The round body of a dryer's air valve is closed by a removable cover, which also holds one of the two bearings of the vane shaft. Design the flange on the body that receives this cover.

- Datum: the gasket face and the shaft's axis.
- Body: a cylinder 356 mm outside, ending level with the gasket face.
- Cover: 404 mm across and 6 mm thick, over a 2 mm gasket. It has eight 9 mm holes on a 380 mm circle, the first at 22.5°, and two 6 mm dowel holes on the same circle at 0° and 180°. A pipe joins it 125 mm above the shaft.
- The cover must return to the same place after service, or the bearings are out of line.
- Clamps round the side ports come within 12.9 mm of the gasket face, under the flange; lagging fills the rest.
- Pressure inside: 14 kPa. Air up to 270 °C.
- Fifty are needed yearly.

A flat ring does this job, so it is laser-cut from 8 mm S235 plate and welded to the body. Its bore is 356.4 mm, which lets it slip over the 356 mm shell.

The screws go into threads in the ring itself, because nuts behind it would lie buried in the lagging. At 8 mm thick the ring stays 4.9 mm clear of the port clamps. An M8 × 16 screw passes 6 mm of cover and 2 mm of gasket, and its last 8 mm just fill the thread without standing out behind.

Pressure loads the screws lightly. Even counted over the whole 380 mm circle it gives 0.014 × 113,400 = 1,590 N, or 200 N for each of eight.

Screws in 9 mm holes cannot locate a bearing. Two 6 mm dowels do that, in holes reamed to match the cover's. They would also take the cover half a turn round, but its port would then lie 250 mm from the pipe. With the cover doweled on, both bearing seats can be bored in line.

The part in OpenSCAD (millimetres):

```openscad
// Diverter ring.

$fn = 360;

slip = 0.4;  // play of a cut hole round what is welded into it
flange_t = 8;
valve_d = 356;
valve_flange = [404, 380, 8];  // outer diameter, bolt circle, number of bolts
valve_dowel = 6;
screw = 8;

module polar(r, angle) {
    translate([r * cos(angle), r * sin(angle)]) children();
}

module bolt_circle(flange) {
    for (k = [0 : flange[2] - 1])
        polar(flange[1] / 2, (k + 0.5) * 360 / flange[2]) children();
}

// A round plate on z = 0; children: the holes drilled in it.
module disc(d, t, hole) {
    linear_extrude(height = t)
        difference() {
            circle(d = d);
            circle(d = hole);
            children();
        }
}

disc(valve_flange[0], flange_t, valve_d + slip) {
    bolt_circle(valve_flange) circle(d = screw, $fn = 96);
    for (s = [1, -1])
        translate([s * valve_flange[1] / 2, 0]) circle(d = valve_dowel, $fn = 96);
}
```
